A light mast inside a machine's ram holds up a cable harness. It has to be fixed to the iron base below without disturbing the joint between base and ram. Datum: the harness axis and the base's mounting face.

- The base has a pocket 10.5 mm deep and 90.4 wide, with 12.2 mm corners. Its outer edge lies 149.2 off the axis. Within a radius of 133 the base is hollow, so the pocket has a floor only beyond that.
- The pocket has two M6 threads, 137.5 off the axis and 33 to each side.
- The mast is a 30 mm square tube, 945 long, centred 44 off the axis.
- The leads hang about the axis within a radius of 16 and twist.
- A flange lies on the mounting face. On the mast's side its opening is 70 wide and ends 70 off the axis.
- Hard stops put about 10 N m on the mast's root.
- 12 a year.

The flange leaves no height above the mounting face, so the foot must lie inside the pocket. A 10 mm S235 plate ends 0.5 mm below the face, and two countersunk M6 screws keep their heads flush with it.

The plate is 90 wide and 126 long with 12 mm corners, an easy fit in the pocket. From there it reaches over the hollow to carry the mast, which is welded on with 6 mm of plate left beyond it toward the axis. The inner end stops 23 mm from the axis, 7 clear of the leads.

At 10 N m the plate sees 10,000 / (90 × 10² / 6) = 7 MPa. The screws sit 11.5 mm from the outer edge, about which the foot would tip, so each carries some 430 N. It is laser-cut, drilled and countersunk before welding, and painted after.

The part in build123d (millimetres):

```python
"""Mast foot."""

from collections import namedtuple
from functools import cache
from build123d import *

X = (1, 0, 0)
Y = (0, 1, 0)
Z = (0, 0, 1)
DOWN = (Align.CENTER, Align.CENTER, Align.MAX)
CUT = Mode.SUBTRACT
Tube = namedtuple("Tube", "w h wall")  # EN 10219, corner radius 2 x wall


def grid(xs, ys):
    return [(x, y) for x in xs for y in ys]


def seat(origin, z=Z, x=None):
    """The plane through origin that looks along z."""
    return Plane(origin, x_dir=x or (X if abs(z[0]) < 0.9 else Y), z_dir=z)


def level(z):
    return seat((0, 0, z))


CLEAR = {3: 3.4, 4: 4.5, 5: 5.5, 6: 6.6, 8: 9, 10: 11, 12: 13.5, 16: 17.5}
EDGE_BREAK = 0.3  # on the cut edges of plates; most small ones are tumbled instead
MAST = Tube(30, 30, 3)
MAST_Y = 44
MAST_LAND = 6
MAST_FOOT_W, MAST_FOOT_END, MAST_FOOT_R, MAST_FOOT_T, MAST_SCREWS = 90, 149, 12, 10, grid((-33, 33), (137.5,))


def holes(face, spots, d, depth):
    with Locations(face), Locations(*spots):
        Cylinder(d / 2, depth, align=DOWN, mode=CUT)


def sunk(face, spots, d, depth, top):
    """Holes with a 90 degree mouth."""
    holes(face, spots, d, depth)
    with Locations(face), Locations(*spots):
        Cone(d / 2, top / 2, (top - d) / 2, align=DOWN, mode=CUT)


def break_edges(piece, axis=Axis.Z):
    """Chamfers the outline and the openings of a flat plate on both sides, or the sawn ends of a length that lies along axis."""
    chamfer(piece.faces().filter_by(axis).edges(), EDGE_BREAK)


@cache
def make_mast_foot():
    """Lies in a pocket of the base's mounting face, clear of the ram's flange.

    The harness axis is x = y = 0. z = 0 is the pocket's floor, 10.5 below the mounting face, and z points toward the ram.
    """
    length = MAST_FOOT_END - MAST_Y + MAST.h / 2 + MAST_LAND
    with BuildPart() as foot:
        with BuildSketch(), Locations((0, MAST_FOOT_END - length / 2)):
            RectangleRounded(MAST_FOOT_W, length, MAST_FOOT_R)
        extrude(amount=MAST_FOOT_T)
        break_edges(foot)
        sunk(level(MAST_FOOT_T), MAST_SCREWS, CLEAR[6], MAST_FOOT_T, 13.5)
    return foot.part


result = make_mast_foot()
```
